The thrust of a 20 mm ball screw has to reach a camera carriage through this bracket. The datum is the nut's flange face on the screw's axis. Four slender links stand on the flange and end 70 mm along the axis, each with a shoulder and an M5 stud 10 mm long; they lie 21.65 mm to each side and 12.5 mm above and below the axis. The carriage offers the ends of two yokes, each 30 mm wide, whose flat seats lie 37 mm below the axis. Their centres are at −30 and 102 mm along it, and each has two M6 tapped holes 31 mm to either side. The flange reaches 23 mm down from the axis. Two folded boots, 50 mm across, cover the screw: one runs back from the flange, the other onward from the bracket, to whose far face its end ring, 36 mm across, is glued. Thrust is 150 N either way, with 0.5 N m of torque, and the bracket must be stiff along the screw. One goes into each of 60 machines a year.

The links end on one plane and the yokes lie on another at right angles, so the part is an upright wall on a sole. I mill both from one piece of 6061; a bolted joint between them would only add give.

The sole is 10 mm thick, 78 mm wide and 162 mm long, exactly over both yokes, and ties them together. Its upper face is 27 mm below the axis, 4 mm clear of the nut's flange and 2 mm clear of the boots. Four 6.6 mm holes take the M6 screws. The 150 N acts 37 mm above the seats, a moment of 5.6 N m, which is 42 N at each yoke over their 132 mm spacing.

The wall starts at 70 mm, where the links end, and is 20 mm thick. That holds M5 threads 12 mm deep in blind holes, with metal behind them. A 24 mm bore lets the screw pass with 2 mm all round. The part is anodised.

CAD program (FreeCAD, mm):

```python
"""X nut bracket. The origin is the brief's datum; Z runs along the screw from the flange to the wall, and +Y is down, toward the yokes."""

import math
import FreeCAD as App
import Part
from FreeCAD import Vector

X_RANGE = (-247, 559)
HEAD_X = -156
SHEET = 2
PADS = {80: (30, 5.5), 50: (16, 5.5), 30: (14, 5)}
PAD_BACK = 5
WALL = 20
STAND_OFF = PADS[50][0] + PAD_BACK
COVER_IN = 512
COLUMN_X = COVER_IN + SHEET
COLUMN_PAD = 18
BEAM_H = 244
BEAM_TIP, SLOPE = 12, 30
SIN, COS = math.sin(math.radians(SLOPE)), math.cos(math.radians(SLOPE))
YOKE_X = 66
YOKE_T = 30
X_SCREW_Y, X_SCREW_Z = 113, -225
CAP_T = 8
LINK_L = 70
LINK_STUD = 10
X_SOLE_T = 10
X = dict(d=20, rim_t=10, pcd=50, angle=30, nut_bolt=5, bracket_l=20, range=X_RANGE)
METRIC = {5: (0.8, 5.5), 6: (1, 6.6)}  # pitch, clearance hole
DRILL_POINT = 140


def pair(half, middle=0):
    return (middle - half, middle + half)


def ring_of(d, angles, z):
    return [Vector(d / 2 * math.cos(math.radians(a)), d / 2 * math.sin(math.radians(a)), z) for a in angles]


def block(xs, ys, zs):
    return Part.makeBox(xs[1] - xs[0], ys[1] - ys[0], zs[1] - zs[0], Vector(xs[0], ys[0], zs[0]))


PAD_X = COLUMN_X + COLUMN_PAD
reach = X["rim_t"] + LINK_L + X["bracket_l"]
swept = CAP_T + X["range"][1] - X["range"][0] + reach
gap = PAD_X - swept / 2  # left at each end, for the closed boot
nut_x = PAD_X - (CAP_T + gap + X["range"][1] + X["rim_t"])
nut_holes = ring_of(X["pcd"], (*pair(X["angle"]), *pair(X["angle"], 180)), LINK_L)
X_NUT_H = (X_SCREW_Y - BEAM_TIP) * COS - (X_SCREW_Z + BEAM_H) * SIN - STAND_OFF - WALL
half_width, y_from, y_to = 39, -25, X_NUT_H
sole_mid = nut_x - HEAD_X

bracket = block(pair(half_width), (y_from, y_to), (LINK_L, LINK_L + X["bracket_l"]))

# a sole from yoke to yoke
sole = block(pair(half_width), (X_NUT_H - X_SOLE_T, X_NUT_H), pair(YOKE_X + YOKE_T / 2, sole_mid))
bracket = bracket.fuse(sole).removeSplitter()

bracket = bracket.cut(Part.makeCylinder((X["d"] + 4) / 2, X["bracket_l"], Vector(0, 0, LINK_L)))

# blind tapped holes for the link studs
pitch = METRIC[X["nut_bolt"]][0]
thread_depth = math.ceil(LINK_STUD + 2 * pitch)
drill_depth = thread_depth + math.ceil(2.5 * pitch)
drill_r = (X["nut_bolt"] - pitch) / 2
point_h = drill_r / math.tan(math.radians(DRILL_POINT / 2))
for p in nut_holes:
    bracket = bracket.cut(Part.makeCylinder(drill_r, drill_depth, p))
    bracket = bracket.cut(Part.makeCone(drill_r, 0, point_h, p + Vector(0, 0, drill_depth)))
    bracket = bracket.cut(Part.makeCylinder(X["nut_bolt"] / 2, thread_depth, p))

# clearance holes for the bracket screws
for x in pair(31):
    for z in pair(YOKE_X, sole_mid):
        hole = Part.makeCylinder(METRIC[6][1] / 2, X_SOLE_T, Vector(x, X_NUT_H - X_SOLE_T, z), Vector(0, 1, 0))
        bracket = bracket.cut(hole)

result = bracket.removeSplitter()
Part.show(result)
```
